A camera head is a square tube with 3.2 mm aluminium walls. It tilts between two arms, on a motor shaft at one side and a plain pin at the other. The thin walls can't grip either, so each needs a hub inside. One design should serve both sides.

From the wall's inner face:
- Shaft and pin are both 10 mm in diameter and reach at least 13.8 mm in. The motor's shaft has a flat from about 1 mm on.
- A camera begins 23.6 mm in.
- Four M3 countersunk screws, 12 mm long, come through the wall on a 22 mm circle.
- Tilt torque is 3 N·m, 4.5 at peak.
- Tools reach in only from the head's open rear, square to the shaft.

The head is sealed against rain. 80 a year.

The hub has to hold the shaft and spread its torque into a thin wall. It is a plain disc of 6061, 30 mm across and 14 mm long, which uses the whole length of the pin and stays 9.6 mm clear of the camera.

Four M3 threads run through it on the 22 mm circle. At peak each screw takes 4.5 / 0.011 / 4 = about 100 N sideways. An M3x12 has 8.8 mm of thread in the hub, nearly three diameters, which suits aluminium.

The shaft is held by one M5 set screw, halfway along. The wall round the bore is 10 mm thick, so the screw has plenty of thread, and it points to the rear, where a key can reach it. On the motor's side it bears on the flat.

The bore is reamed to 10 mm. The disc is turned from bar, and both ends are alike, so it fits left or right.

Fitted dry, the hub wouldn't keep rain out. Water could creep in where shaft and pin pass the wall, and the shaft's flat leaves a gap 1 mm deep along nearly the whole bore. So the hub is bedded on silicone sealant, kept clear of the thread holes. It is a neutral-curing one, as the vinegary kind attacks aluminium. Its four screws go in with threadlocker, which seals their threads too. Once the set screw is tight, and before the camera goes in, more sealant goes over that screw and round the shaft or pin at the hub's inner end. Hub, wall and shaft turn together, so the sealant isn't rubbed.

The part in build123d (millimetres):

```python
"""Trunnion. Bedded on neutral-curing silicone sealant, clear of its M3 threads."""

import math
from build123d import *

X = Vector(1, 0, 0)
Z = Vector(0, 0, 1)
TRUNNION_PCD = 22


def frame(origin, z, x=None):
    return Plane(origin=origin, z_dir=z, x_dir=x).location


def ring(pcd, z=0, start=45, count=4):
    """Points on a bolt circle."""
    return [(pcd / 2 * math.cos(a), pcd / 2 * math.sin(a), z) for a in (math.radians(start + 360 * k / count) for k in range(count))]


def rounded(points):
    """Lines and tangent arcs through (x, y) or (x, y, radius)."""
    spots, edges = [Vector(*p[:2]) for p in points], []
    last = spots[0]
    for before, here, after, point in zip(spots, spots[1:], spots[2:] + [None], points[1:]):
        start = end = here
        if after is not None and len(point) > 2 and point[2]:
            back, on = (before - here).normalized(), (after - here).normalized()
            half = math.acos(back.dot(on)) / 2
            start, end = here + back * (point[2] / math.tan(half)), here + on * (point[2] / math.tan(half))
        if (start - last).length > 1e-6:
            edges.append(Edge.make_line(last, start))
        if start != end:
            edges.append(Edge.make_three_point_arc(start, here + (back + on).normalized() * (point[2] / math.sin(half) - point[2]), end))
        last = end
    return edges


def outline(points, plane=Plane.XY):
    """A closed shape with rounded corners."""
    seam = ((points[0][0] + points[-1][0]) / 2, (points[0][1] + points[-1][1]) / 2)
    face = Face(Wire(rounded([seam, *points, seam]))).clean()
    return plane * (face if face.normal_at().Z > 0 else -face)


def contour(steps, inside=False):
    """The (radius, z) corners of turned steps (diameter, from, to[, chamfer at from, chamfer at to])."""
    points, way = [], 1 if inside else -1
    for d, start, end, first, last in ((*s, 0, 0)[:5] for s in steps):
        points += [(d / 2 + way * first, start), (d / 2, start + first), (d / 2, end - last), (d / 2 + way * last, end)]
    return [p for p, q in zip(points, [None] + points) if p != q]


def turned(outside, inside=None):
    """Half the section of a turned piece."""
    hollow = contour(inside, True) if inside else [(0, outside[0][1]), (0, outside[-1][2])]
    return outline(contour(outside) + hollow[::-1], Plane.XZ)


def cut_round(profile, spots, along):
    tool = Solid.revolve(outline([(0, 0), *profile, (0, profile[-1][1])] if profile[-1][0] else [(0, 0), *profile], Plane.XZ), 360, Axis.Z)
    add([tool.moved(frame(spot, along)) for spot in spots], mode=Mode.SUBTRACT)


def drilled(d, spots, depth, along=-Z, lead=0):
    """Through holes, with a lead-in if they take a fit. At a thread's diameter they are tapped."""
    cut_round(([(d / 2 + lead, 0)] if lead else []) + [(d / 2, lead), (d / 2, depth)], spots, along)


TRUNNION_STEPS, TRUNNION_BORE = [(30, 0, 14, 0.5, 0.5)], [(10, 0, 14, 0.5, 0.5)]

with BuildPart() as trunnion:
    revolve(turned(TRUNNION_STEPS, TRUNNION_BORE), Axis.Z)
    drilled(3, ring(TRUNNION_PCD, 14), 14)
    drilled(5, [(15, 0, 7)], 15, -X)

result = trunnion.part
```
